The elbow of our welding robot is open at the rear, so that a motor and six cable plugs can be reached. It needs a cover.

The housing's rear face is 143 mm square with corners rounded 27 mm. The opening in it is 118 mm wide and 106 mm high, centred, which leaves a land about 12 mm wide at the sides and 18 mm above and below. Behind the land the metal is 13 mm thick and can be tapped. Leave at least 15 mm of depth beyond the face for the slack of the leads.

The cover rides on the arm at up to 220°/s and must not work loose. It sees hot spatter and grinding dust, and people lean on it when they clean the cell. Fitters take it off for service. Volume is 300 a year.

Spatter and leaning hands rule out a thin plastic shell. I cast the cover in A356, in sand: 300 a year pays for a simple pattern, but hardly for a die.

It is a shallow dish that follows the housing's outline, 24 mm deep outside and 20 mm inside. The end wall is 4 mm and the sides are about 5 mm, which sand fills easily. Sides have 2° of draft, and the outer edge is rounded 15 mm so that nobody leans on a sharp corner.

The land is widest above and below the opening, so the four M4 screws go there, at ±35 mm across and ±61 mm up. Each runs through a boss that merges with the side wall. Counterbores 11 mm deep sink the heads and leave 13 mm under them, so an M4 × 20 reaches 7 mm into the housing.

Only the rim is faced, to close flat on the housing with liquid gasket. Apart from the screw holes, the rest stays as cast under its paint.

The model, in CadQuery:

```python
"""Elbow cover."""

import cadquery as cq

RIM_STOCK = 3
CLEAR = {3: 3.4, 4: 4.5, 5: 5.5, 6: 6.6, 8: 9, 10: 11, 12: 13.5, 16: 18}


def grid(width, height):
    return [(sx * width / 2, sy * height / 2) for sx, sy in ((1, 1), (-1, 1), (-1, -1), (1, -1))]


def oblong(width, height, radius):
    return cq.Sketch().rect(width, height).vertices().fillet(radius)


def drafted(z, face, ahead, edge, angle):
    """A face drawn out from a parting plane, with draft and rounded end edges."""
    return (
        cq.Workplane("XY", origin=(0, 0, z))
        .placeSketch(face)
        .extrude(ahead, taper=angle)
        .faces(">Z")
        .edges()
        .fillet(edge)
    )


ELBOW_BOX = 143
ELBOW_EDGE = 27
CAP_WALL = 4
TAIL_L, TAIL_SPOTS = 24, grid(70, 122)


def elbow_cover_body():
    return drafted(-RIM_STOCK, oblong(ELBOW_BOX, ELBOW_BOX - 2, ELBOW_EDGE), TAIL_L + RIM_STOCK, edge=15, angle=2)


def elbow_cover_room():
    room = drafted(-4, oblong(ELBOW_BOX - 10, ELBOW_BOX - 12, ELBOW_EDGE - 5), TAIL_L - CAP_WALL + 4, edge=11, angle=2)
    for x, y in TAIL_SPOTS:
        room = room.cut(cq.Workplane(obj=cq.Solid.makeCone(7, 8, TAIL_L + 5, cq.Vector(x, y, -5))))
    return room


below = cq.Workplane("XY").rect(2 * ELBOW_BOX, 2 * ELBOW_BOX).extrude(-10)

cover = (
    elbow_cover_body()
    .cut(elbow_cover_room())
    .cut(below)
    .copyWorkplane(cq.Workplane("XY", origin=(0, 0, TAIL_L)))
    .pushPoints(TAIL_SPOTS)
    .cboreHole(CLEAR[4], 8, 11)
)

result = cover
```
